The floor of our water bath rack is expanded 304 mesh, 249 mm long and 0.8 mm thick over its knuckles. Its long edges are cut strands, sharp to the hand. Your part covers one such edge, holds the mesh, and ties the rack's two feet together. The mesh's width will be cut to suit you.

Measure from the rack's mid-length and its outer side. The feet are flat 1 mm ledges of 304, reaching from 114 mm to the start of their bends at 125 mm, at both ends. Your underside rests on them, your outer edge flush with the rack's side. Each ledge has a 4 mm hole centred at 120 mm, 6 mm in from the side, for joining from below.

Pulling the loaded rack by one end puts at most 11 N along the part. It lives in hot water, is autoclaved at 121 °C and must drain. Spot welds on the mesh have 4 mm nuggets. Make 2,000 a year.

A strip folded double over the mesh covers the strands and grips both faces with one simple piece. I use soft 304 strip, 0.8 mm thick, the same metal as mesh and feet. Its section is about 16 mm², so 11 N is under 1 MPa.

The strip is laser cut and hemmed open, so that the mesh slides in, then pressed shut between flat dies. Closed, the gap is 0.8 mm, the inside radius 0.4 mm and the whole hem 2.4 mm high. That tight a fold is why the strip must be annealed.

Overall width is 10 mm. Behind the round nose, 8.8 mm of flat leg remains, a little over two weld nuggets. It also covers the ledge's hole, which spans 4 to 8 mm from the side, so a plug weld lands on solid leg. A length of 249 mm stops 0.5 mm short of each ledge's bend, so the rail lies flat. The ends stay open to drain.

The model, in FreeCAD:

```python
"""Floor rail. Pressed shut over the mesh's edge."""

import FreeCAD as App
import Part
from FreeCAD import Vector

SPAN = 249  # length of the rail and the mesh; it ends 0.5 short of the ledges' bends
RAIL_SHEET, RAIL_W = 0.8, 10
MESH_T = 0.8  # over the knuckles
NOSE_R = MESH_T / 2 + RAIL_SHEET  # the annealed strip is hemmed flat on the mesh
nose_r = NOSE_R
lip = RAIL_W - NOSE_R

x = -SPAN / 2
inner_r = nose_r - RAIL_SHEET

# outside of the fold, from the lower lip round the nose to the upper lip
p1 = Vector(x, RAIL_W, 0)
p2 = Vector(x, nose_r, 0)
p3 = Vector(x, nose_r, 2 * nose_r)
p4 = Vector(x, nose_r + lip, 2 * nose_r)

# inside of the fold, back again
p5 = Vector(x, nose_r + lip, nose_r + inner_r)
p6 = Vector(x, nose_r, nose_r + inner_r)
p7 = Vector(x, nose_r, RAIL_SHEET)
p8 = Vector(x, RAIL_W, RAIL_SHEET)

nose = Part.Arc(p2, Vector(x, 0, nose_r), p3)
inner_nose = Part.Arc(p6, Vector(x, RAIL_SHEET, nose_r), p7)

profile = Part.Wire([
    Part.LineSegment(p1, p2).toShape(),
    nose.toShape(),
    Part.LineSegment(p3, p4).toShape(),
    Part.LineSegment(p4, p5).toShape(),
    Part.LineSegment(p5, p6).toShape(),
    inner_nose.toShape(),
    Part.LineSegment(p7, p8).toShape(),
    Part.LineSegment(p8, p1).toShape(),
])
rail = Part.Face(profile).extrude(Vector(SPAN, 0, 0))

result = rail
Part.show(result)
```
